A flail mower's front flap has a bar across the top that leans tall growth forwards before it is cut, and serves as the handle for setting the flap. It joins two 3 mm steel end plates whose inner faces are 812 mm apart; they can be holed to suit. Its axis lies 216 mm ahead of the flap's hinge and 153 mm above it, and the plates end 18 mm from that axis at the nearest. Driven into dense growth, the machine can push with 3 kN, spread along the bar. The thin plates hold its ends in place but do not stop them from tilting. It is scraped by bramble and left wet. 200 a year.

With free-tilting ends and an even load, the moment at mid-span is 3,000 x 0.812 / 8 = 305 N m. Round tube suits a bar that is both gripped and pushed through bramble, since it has no edge to snag.

A 25 mm tube with a 3 mm wall has a section modulus of 1,020 mm³, so the stress is about 300 MPa. That rules out S235 and is within S355. The weak case is a single trunk at the middle, which would start to bend the bar at about 1.8 kN. A larger tube would resist it, but would leave little of the end plates around its hole.

The tube is sawn square to 826 mm. It passes through both plates and stands 4 mm proud of each, which gives a ledge for a weld all round. It is coated with the flap.

The model, in FreeCAD:

```python
"""Push bar, drawn standing on one end: its axis is z, and that end is at z = 0."""

import FreeCAD as App
import Part
from FreeCAD import Vector

PUSH_BAR_D = 25
PUSH_BAR_WALL = 3
PUSH_BAR_L = 826

bore = PUSH_BAR_D - 2 * PUSH_BAR_WALL
diameter = PUSH_BAR_D
length = PUSH_BAR_L

part = Part.makeCylinder(diameter / 2, length)
part = part.cut(Part.makeCylinder(bore / 2, length))

result = part
Part.show(result)
```
